Where a ribbon of flat cables, 36 mm wide, leaves the cable drum at a robot arm's elbow, it runs on under a flat cover and turns off to the left there, with its middle 106 mm from the drum; one 22 mm cable branches off and runs on, a little to the right. This piece supports the cables from below. Measure from the drum's back face, and sideways from the ribbon's middle. Four M3 screws come down through the cover and 6 mm spacers: at 35 and 85 mm along, 38 mm to the right, and at 35 and 75 mm along, 33 mm to the left. They reach 4 mm past the spacers. The cover's far right corner has a 42 mm radius about a point 93 mm along and 10 mm to the right, and a post stands in the middle at 128 mm. Only the cables' weight bears on it, in dust and deep cold. Two a year.

The cables need a smooth, flat bed and nothing more, so this is one laser-cut plate, 85 x 116 mm. It hangs from the cover by the four screws, and the spacers leave a 6 mm slot for the cables.

The plate is 3 mm thick. That gives an M3 thread six turns, and the screws come through by 1 mm. 7075 aluminium keeps such short threads strong, and no nuts are needed where no hand can reach.

It starts 3 mm behind the drum and ends at 119 mm, clear of the post at 128. The turned ribbon reaches to 106 + 18 = 124 mm, so 5 mm of its width overhangs that end; the other 31 mm lie on the plate and carry it. On the right it reaches 45 mm; there its own corner, rounded by 4 mm, just meets the edge of the cover's large radius. On the left it reaches 40 mm. Tumbling takes the burr off every edge that a cable could rub on.

The part in CadQuery (millimetres):

```python
"""Elbow cover floor. y runs along from the drum's front, and the drum's back face lies at y = 65; x is to the right, and the cables lie on the top, at z = 3."""

import cadquery as cq

SPOOL_W = 65
FLOOR_T, FLOOR_START = 3, SPOOL_W + 3  # the plate's thickness, and where it starts behind the drum
SCREWS = ((38, 100), (38, 150), (-33, 100), (-33, 140))

left, right, end = -40, 45, 184
floor = (
    cq.Workplane("XY")
    .moveTo((left + right) / 2, (FLOOR_START + end) / 2)
    .rect(right - left, end - FLOOR_START)
    .extrude(FLOOR_T)
    .edges("|Z")
    .fillet(4)
)
screw_holes = cq.Workplane("XY").pushPoints(SCREWS).circle(3 / 2).extrude(FLOOR_T)

result = floor.cut(screw_holes)
```
